This part is the gas meter's own length of line. It is butt-welded into a DN150 stainless pipe, 168.3 mm outside, and carries the rest of the instrument, 3.8 kg. The line gives us at most 300 mm.

Measure from the pipe's axis at mid-length:
- On the crown at mid-length sits a tubular base, 26.9 mm outside, its mouth opening to 21.6 mm.
- A probe slides through the base, square to the axis, and holds its sensors on the axis. Its widest ring is 19.6 mm.
- Below, a flat 132 mm disc is fixed along the lowest line, centred at mid-length. The meter stands on it for calibration. The fitter needs free pipe beyond the disc at both ends for the line welds.

Gas: 25 bar, proof-tested at 37.5 bar, -40 to 200 °C. Outdoors, -20 to 45 °C. We need 3,000 a year.

A plain tube does this job: sawn from 170 x 5 mm stock in 304, which welds to the stainless line, then faced and bevelled at the ends, and drilled.

- **Diameter:** 170 mm is the nearest tube to 168.3 in our stock. It stands 0.85 mm proud all round and must be blended at the line welds. I accept that miss.
- **Ends:** each has a 37.5° outside bevel down to a 1.5 mm root face, which takes 3.5 x tan 37.5° = 2.7 mm of the length. With square ends and 0.5 mm chamfers, a 5 mm stainless wall welded from outside only won't fuse through reliably, and at 25 bar of gas an unfused root is a hazard.
- **Wall:** at proof pressure the plain wall sees 3.75 x 160 / (2 x 5) = 60 MPa. The edge of the probe's hole can see three times that, 180 MPa, against 205 for 304. That is close enough to need the proof test.
- **Length:** 240 mm fits the 300 mm allowed and leaves (240 - 132) / 2 = 54 mm free beyond the disc at each end.
- **Hole:** 22 mm, through the top wall only. It clears the 19.6 mm ring by 1.2 mm a side and leaves 2.4 mm of the base's wall seated on the crown.

The tube weighs about 4.9 kg, more than half the meter, and sits low, which steadies it on the bench.

CAD program (CadQuery, mm):

```python
"""Pipe."""

import cadquery as cq

PIPE_D, PIPE_L = 170, 240  # butt-welds into a DN150 line; the nearest tube to 168.3 in stock
PIPE_WALL = 5
ROOT_FACE = 1.5  # left square at each end, inside the weld bevel
BEVEL_L = (PIPE_WALL - ROOT_FACE) * 0.767  # along the pipe; tan 37.5 degrees = 0.767
PIPE_HOLE = 22

bore_r = PIPE_D / 2 - PIPE_WALL
pipe = (
    cq.Workplane("XY")
    .polyline([
        (-PIPE_L / 2, bore_r),
        (-PIPE_L / 2, bore_r + ROOT_FACE),
        (BEVEL_L - PIPE_L / 2, PIPE_D / 2),
        (PIPE_L / 2 - BEVEL_L, PIPE_D / 2),
        (PIPE_L / 2, bore_r + ROOT_FACE),
        (PIPE_L / 2, bore_r),
    ])
    .close()
    .revolve(360, (0, 0, 0), (1, 0, 0))
)
pipe = pipe.cut(cq.Workplane("XY").circle(PIPE_HOLE / 2).extrude(PIPE_D))

result = pipe
```
